Our cabinet's perforated steel door has a stile on its lock side that is open at the back. Design the piece that closes it into a box, so that the door stays stiff when someone pulls the handle with 200 N.

Measure x from the door's middle, y back from its face, z from the floor.
- Stile: 1.5 mm sheet, z 78 to 1,988. Its inner lap runs from x 224 to 236; the lap's rear face slopes from y 16.4 to 18. Its outer edge ends in a return, x 286 to 298, front face at y 29.5.
- Door caps: flanges with their front face at y 29.5, reaching to x 282 and to 18 mm from the door's ends (z 76 and 1,990). Their bends end 4 mm from those ends.
- Handle spindle: x 272, z 1,108. The screw head on its cam stands back to y 29.
- The frame's keeper and its screws enter from behind within x 260 to 284, z 1,009 to 1,087.

Indoor use; 1,000 a year.

The open stile needs a back that meets three surfaces: the sloping lap, the return and the cap flanges. A Z does this with two bends. Its first leg follows the lap, a web runs back, and the wide leg ends with its rear face at y 29.5, against return and caps alike. It laps the return by 8 mm.

I use 1.5 mm DC01, like the stile, so the spot welds along the lap join equal sheets. No electrode reaches into the closed box, so the edges of the return and of the cap flanges are MIG stitched to the liner's back from behind. It is laser-cut and bent, and powder coated with the finished door.

The length is 1,904 mm. Each end stops 1 mm short of the cap's bend and still laps the flange by 13 mm, so pull passes between cap and stile.

Keeper and cam screw need an opening. The window runs from z 1,000 to 1,122 and from x 246 out to the liner's edge. It clears the keeper by 14 mm at the side and leaves about 10 mm of the back beside the web, so the liner remains one piece past the handle.

CAD program (CadQuery, mm):

```python
"""Lock stile liner. x is from the door's middle and y back from its face; z = 0 is the liner's mid-height, 1033 above the floor.
The window's heights are given from the floor."""

import math
import cadquery as cq

HEIGHT = 1990
SKIN_R = 2  # inside radius of the folds in door, sides and rear
DOOR_HALF, DOOR_BOTTOM, DOOR_T, STILE_T, CAP_T = 298, 76, 1.2, 1.5, 2
DOOR_D = 31
LINER_BACK = DOOR_D - STILE_T
DOOR_MID, DOOR_L = (DOOR_BOTTOM + HEIGHT) / 2, HEIGHT - DOOR_BOTTOM - 2 * CAP_T
LINER_L = DOOR_L - 2 * (CAP_T + 1)  # the liner ends 1 short of the caps' bends, and laps the caps' flanges
STILE_INNER = 224
BEVEL_FOOT = 237
CROWN_R = 1830
HANDLE_X = 272
HANDLE_Z = 1108
HANDLE_W = 26
HANDLE_TOP = 14
KEY_DROP = 108


def pad(x0, x1, y0, y1, z0, z1):
    """A rectangular pad or pocket by its limits."""
    return cq.Workplane("XY", origin=(x0, y0, z0)).box(x1 - x0, y1 - y0, z1 - z0, centered=False)


def crown(x, behind=0):
    """The point of the door's crown at x, so far behind its face."""
    angle = math.asin(x / CROWN_R)
    return (CROWN_R - behind) * math.sin(angle), CROWN_R - (CROWN_R - behind) * math.cos(angle)


def stile_liner(windows):
    """A Z that closes the right stile into a box; a window is (inner edge, bottom, top)"""
    web, back = crown(BEVEL_FOOT - 1, DOOR_T + STILE_T), LINER_BACK - STILE_T
    start, end = crown(STILE_INNER, DOOR_T + STILE_T), (DOOR_HALF - 4, back)
    slope = math.atan2(web[1] - start[1], web[0] - start[0])

    # the two faces of the sheet, with sharp corners
    foot, heel = web, (web[0], back)
    inner_foot = (web[0] - STILE_T, web[1] + STILE_T / math.cos(slope) - STILE_T * math.tan(slope))
    outer_heel = (web[0] - STILE_T, LINER_BACK)
    inner_start = (start[0] - STILE_T * math.sin(slope), start[1] + STILE_T * math.cos(slope))
    body = (
        cq.Workplane("XY")
        .polyline([start, foot, heel, end, (end[0], LINER_BACK), outer_heel, inner_foot, inner_start])
        .close()
        .extrude(LINER_L / 2, both=True)
    )

    # the folds
    for corner, radius in (
        (foot, SKIN_R + STILE_T),
        (inner_foot, SKIN_R),
        (heel, SKIN_R),
        (outer_heel, SKIN_R + STILE_T),
    ):
        body = body.edges("|Z").edges(cq.selectors.NearestToPointSelector((*corner, 0))).fillet(radius)

    for x, bottom, top in windows:
        body = body.cut(pad(x, DOOR_HALF, back, DOOR_D, bottom - DOOR_MID, top - DOOR_MID))
    return body


result = stile_liner([(HANDLE_X - HANDLE_W, HANDLE_Z - KEY_DROP, HANDLE_Z + HANDLE_TOP)])
```
